Behind a drop tester's crossbeam sits a latch block, 125 mm wide and 80 mm deep; this part hangs a solenoid behind and above it. From the beam's rear face at the block's centre, the block's underside is at z -50 mm, with M8 threads at x ±45, y 40 and 66. The solenoid weighs 7.5 kg and pulls its plunger up with 250 N on the line y = 207; its mounting face is at y = 254, with M6 screws at x ±50, z 130 and 270. A sheet cover, 126 mm wide inside and with the underside of its top at z 393, is screwed on behind with M5 at x ±40, z 375, and a trip arm likewise at x ±14, z -8. An M12 cable gland enters from below at x -30, y 190, and an earth screw is needed inside. Make 120 a year.

One bent plate can reach under the block and stand up behind the solenoid, so no weld is needed. It is S235, 6 mm thick and 120 mm wide, which leaves 3 mm to the cover on each side. The lower leg runs 260 mm back from the beam, and the upright ends at z = 390, below the cover's top.

Pull and weight together are about 324 N, 141 mm behind the rear screws: 46 Nm. Across the two 9 mm holes there, the section modulus is 102 x 6²/6 = 612 mm³, so the stress is 75 MPa.

The 6 mm plate also takes the threads directly: M6 for the solenoid, M5 for the cover, trip arm and earth screw, and M12 for the gland. It is laser-cut, tapped and bent once on an 8 mm inside radius, with every hole clear of the bend.

CAD program (OpenSCAD, mm):

```openscad
// Solenoid frame.

$fn = 96;

BLOCK_H = 100;
COVER_T = 2;
COVER_D = 262;
COVER_TOP = 395;
FRAME_W = 120;
FRAME_T = 6;
FRAME_R = 8;
FRAME_TOP = 390;
SOLENOID_Z = 105;
SOLENOID_H = 190;
FRAME_Y = COVER_D - COVER_T;
FRAME_Z = -BLOCK_H / 2 - FRAME_T;
FRAME_BOLTS = [for (s = [-1, 1], y = [40, 66]) [s * 45, y]];
SOLENOID_BOLTS = [for (s = [-1, 1], k = [-1, 1]) [s * 50, SOLENOID_Z + SOLENOID_H / 2 + k * 70]];
LIP_BOLTS = [for (s = [-1, 1]) [s * 40, COVER_TOP - 20]];
STRIKER_BOLTS = [for (s = [-1, 1]) [s * 14, -8]];
GLAND_AT = [[-30, 190]];
FRAME_EARTH = [[-42, 80]];
CLEAR_M8 = 9;
eps = 0.01;

// Points on an arc about c, from angle a0 to a1
function arc(c, r, a0, a1, n = $fn / 4) =
    [for (i = [0 : n]) let (a = a0 + (a1 - a0) * i / n) c + r * [cos(a), sin(a)]];

// Sheet bent to an L
module sheet() {
    bend = [FRAME_Y - FRAME_T - FRAME_R, FRAME_Z + FRAME_T + FRAME_R];
    rotate([90, 0, 90])
        linear_extrude(height = FRAME_W, center = true)
            polygon(concat(
                [[0, FRAME_Z]],
                arc(bend, FRAME_R + FRAME_T, -90, 0),
                [[FRAME_Y, FRAME_TOP], [FRAME_Y - FRAME_T, FRAME_TOP]],
                arc(bend, FRAME_R, 0, -90),
                [[0, FRAME_Z + FRAME_T]]
            ));
}

module foot_holes(points, d) {
    for (p = points)
        translate([p[0], p[1], FRAME_Z - eps])
            cylinder(h = FRAME_T + 2 * eps, d = d);
}

module upright_holes(points, d) {
    for (p = points)
        translate([p[0], FRAME_Y + eps, p[1]])
            rotate([90, 0, 0])
                cylinder(h = FRAME_T + 2 * eps, d = d);
}

difference() {
    sheet();

    // Holes in the foot
    foot_holes(FRAME_BOLTS, CLEAR_M8);
    foot_holes(GLAND_AT, 12);

    // Holes in the upright
    upright_holes(SOLENOID_BOLTS, 6);
    upright_holes(concat(LIP_BOLTS, STRIKER_BOLTS, FRAME_EARTH), 5);
}
```
